The strap leads 40 A from a breaker pole's bimetal to its wire terminal. It also carries the bimetal, whose rest position sets the trip current.

- Datum: the handle's pivot; X toward the load end, Y toward the user.
- Bimetal: 12 mm wide, its back face at X = 24, its top at Y = 3.5. Its free end hangs down to Y = -41.5. A 3.4 mm hole at Y = -0.5 lets the calibration screw through.
- An M3 x 10 screw lies along X at Y = -0.5. The case holds its head captive, with the underside at X = 32.8. Turning it must tilt the bimetal either way.
- A steel yoke stands from X = 19 to 29 and Y = -33 to -7; keep 2 mm clear.
- Terminal: a tinned aluminium lug from X = 37 to 48, with a slot 8.4 x 1.9 mm whose floor is at Y = -29.8. A screw clamps the wire onto the strap there.
- The case can hold the strap anywhere below Y = -5.
- Rooms up to 40 °C; 60,000 a year.

One strip has to be rigid at the terminal and yield at the bimetal. I fold it into a loop over the yoke's end: an inner leg for the bimetal, an outer leg 5.6 mm away, and a tail into the lug. The outer leg is glued into the case, so only the loop bends.

The inner leg is tapped M3 and the outer one has a 3.2 mm clearance hole. With its head captive, the screw pulls the inner leg closer or pushes it away, and the bimetal tilts with it. The 1.6 mm thickness holds three threads of 0.5 mm pitch.

Copper of 8 x 1.6 mm carries 40/12.8 = 3.1 A/mm². Beside the clearance hole it is 40/(4.8 x 1.6) = 5.2 A/mm², but only for 3 mm. The section slides into the lug's slot with 0.4 and 0.3 mm of play, and the outer leg clears the yoke by 2.2 mm.

A progressive die makes all three bends. Tin plating suits the joint with the tinned aluminium.

The model, in OpenSCAD:

```openscad
// Load strap. The calibration screw runs in the loop's inner leg, with its head captive: tightened, the pole trips sooner, and slackened, later.

$fn = 96;

PLAY = 0.2;  // on the diameter of moulded and punched pivots and seats
BIMETAL_X = 23;
BIMETAL_T = 1;
LOAD_T = 1.6;
LOAD_W = 8;
LOAD_LOOP_X = 32;
LOAD_LOOP_Y = 6;
LOAD_TAIL_Y = -29;
LOAD_LEG = BIMETAL_X + BIMETAL_T + LOAD_T / 2;
LOAD_PATH = [
    [LOAD_LEG, -4.5],
    [LOAD_LEG, LOAD_LOOP_Y],
    [LOAD_LOOP_X, LOAD_LOOP_Y],
    [LOAD_LOOP_X, LOAD_TAIL_Y],
    [47.5, LOAD_TAIL_Y]
];
LUG_X = 42.5;
CALIBRATION_Y = -0.5;
CALIBRATION_THREAD = 3;

function polar(start, length, angle) = start + length * [cos(angle), sin(angle)];

function bearing(a, b) = atan2(b[1] - a[1], b[0] - a[0]);

// One edge of a bent strip: side is 1 on the left of the path, -1 on its right.
function band_edge(path, thickness, radius, side) =
    let (
        last = len(path) - 1,
        ways = [for (i = [0 : last - 1]) bearing(path[i], path[i + 1])],
        middle = radius + thickness / 2,
        steps = ceil($fn / 4)
    )
    [
        polar(path[0], side * thickness / 2, ways[0] + 90),
        for (i = [1 : last - 1])
            let (
                before = ways[i - 1],
                turn = (ways[i] - before + 540) % 360 - 180,
                centre = polar(path[i], sign(turn) * middle / cos(turn / 2), before + turn / 2 + 90)
            )
            for (k = [0 : steps])
                polar(centre, side * thickness / 2 - sign(turn) * middle, before + turn * k / steps + 90),
        polar(path[last], side * thickness / 2, ways[last - 1] + 90)
    ];

// The section of a strip that is bent along a path, with that inside radius.
module band(path, thickness, radius) {
    right = band_edge(path, thickness, radius, -1);
    left = band_edge(path, thickness, radius, 1);
    polygon(concat(right, [for (i = [len(left) - 1 : -1 : 0]) left[i]]));
}

// A bore along X between two levels, at the calibration screw.
module calibration_bore(diameter, start, end) {
    translate([start, CALIBRATION_Y, 0])
        rotate([0, 90, 0])
            cylinder(d = diameter, h = end - start);
}

module strap() {
    difference() {
        linear_extrude(height = LOAD_W, center = true)
            band(LOAD_PATH, LOAD_T, LOAD_T);
        calibration_bore(CALIBRATION_THREAD, BIMETAL_X, LUG_X);
        calibration_bore(CALIBRATION_THREAD + PLAY, LOAD_LEG + LOAD_T, LUG_X);
    }
}

strap();
```
